Please design the leaf that closes a control cabinet, twelve a year.

Measure y from the cabinet's right-hand wall, as seen from outside, and z from its underside, in mm. The mouth is 285 wide, from y = 60 to 345; the cabinet is 1,020 high, with a 25 high lip across top and bottom. A 12 wide sponge seal goes round the mouth. The hinge axis is at y = 360; the hinges take M6 screws at y = 338, z = 40, 70, 950 and 980.

The leaf carries:
- a touch panel, 2.6 kg, body 219 x 289, centred at y = 190.5, z = 255, with M4 screws ±100 and ±154 from its centre
- an emergency stop for a standard 22 mm hole at y = 202.5, z = 55; it may be struck with 100 N
- a latch for the same hole at y = 87, z = 510

Two steel ribs stiffen it from inside, at y = 68 and 320. Damp hall.

With ribs to stiffen it, the leaf can stay flat: one laser-cut sheet without folds, in 1.9 mm S235, painted after the ribs are welded on.

It overlaps the mouth by 14 mm at each side, which gives the 12 mm seal a land, so it is 313 mm wide. That puts its edge at y = 359, 1 mm short of the hinge axis. It is 1,012 mm high and stays 4 mm inside the cabinet's ends.

The stop button decides the thickness. 100 N in the middle of the 285 mm mouth give 7.1 N m. The strip that carries it, between the leaf's lower edge and the panel's cut-out, is 106 mm wide; less the button's hole (50 mm³), that is 141 MPa, three fifths of yield.

The panel's cut-out is 220 x 290 mm, half a millimetre larger all round than its body, with 4.5 mm holes for its screws. Button and latch share one size, 22.3 mm. The hinge holes are 6.6 mm, which lets the door be squared as it is hung.

CAD program (build123d, mm):

```python
"""Cabinet door."""

from build123d import *

X, Y, Z = Vector(1, 0, 0), Vector(0, 1, 0), Vector(0, 0, 1)
GAUGE_14 = 1.9
CLEAR = {4: 4.5, 5: 5.5, 6: 6.6, 8: 9, 10: 11, 12: 13.5, 14: 15.5, 16: 17.5}
HINGE_REACH = 22
HINGE_HOLES = (-15, 15)
CABINET_W = 405
CABINET_H = 1020
CABINET_RETURN = 60
DOOR_LAP = 14
CABINET_HINGE_Z, CABINET_HINGE_Y = (55, 965), CABINET_W - CABINET_RETURN + DOOR_LAP + 1
TOUCH_PANEL, TOUCH_Z, STOP_BUTTON_Z, LOCK_Y, LOCK_Z, PANEL_HOLE = (220, 290), 255, 55, 87, 510, 22.3
CUT = Mode.SUBTRACT
AXES = {"X": X, "Y": Y, "Z": Z}
CENTRE = [(0, 0)]


def mid(size, centre=0):
    return centre - size / 2, centre + size / 2


def grid(us, vs):
    return [(u, v) for u in us for v in vs]


def shifted(points, du, dv):
    return [(u + du, v + dv) for u, v in points]


def across(axis, level):
    return {"X": Plane.YZ.offset(level), "Y": Plane.XZ.offset(-level), "Z": Plane.XY.offset(level)}[axis]


def pull(sketch, axis, span, mode):
    extrude(sketch.sketch, abs(span[1] - span[0]), dir=AXES[axis], mode=mode)


def pad(axis, us, vs, span, r=0, mode=Mode.ADD, spots=CENTRE):
    """A rectangle with corners of radius r, extruded over span."""
    with BuildSketch(across(axis, min(span))) as sketch, Locations(shifted(spots, sum(us) / 2, sum(vs) / 2)):
        w, h = abs(us[1] - us[0]), abs(vs[1] - vs[0])
        RectangleRounded(w, h, r) if r else Rectangle(w, h)
    pull(sketch, axis, span, mode)


def boss(axis, d, span, spots=CENTRE, mode=Mode.ADD):
    if spots:
        with BuildSketch(across(axis, min(span))) as sketch, Locations(spots):
            Circle(d / 2)
        pull(sketch, axis, span, mode)


def holes(axis, d, span, spots=CENTRE):
    boss(axis, d, span, spots, CUT)


CABINET_MOUTH = CABINET_W - 2 * CABINET_RETURN
CABINET_HINGE_STATIONS = [z + dz for z, dz in grid(CABINET_HINGE_Z, HINGE_HOLES)]
TOUCH_HOLES = grid(mid(TOUCH_PANEL[0] - 20), mid(TOUCH_PANEL[1] + 18))

span, middle = (0, GAUGE_14), CABINET_W / 2
with BuildPart() as door:
    pad("X", mid(CABINET_MOUTH + 2 * DOOR_LAP, middle), (4, CABINET_H - 4), span, r=3)
    pad("X", *map(mid, TOUCH_PANEL), span, 2, CUT, [(middle - 12, TOUCH_Z)])
    holes("X", CLEAR[4], span, shifted(TOUCH_HOLES, middle - 12, TOUCH_Z))
    holes("X", PANEL_HOLE, span, [(middle, STOP_BUTTON_Z), (LOCK_Y, LOCK_Z)])  # IEC 60947-5-1
    holes("X", CLEAR[6], span, grid([CABINET_HINGE_Y - HINGE_REACH], CABINET_HINGE_STATIONS))

result = door.part
```
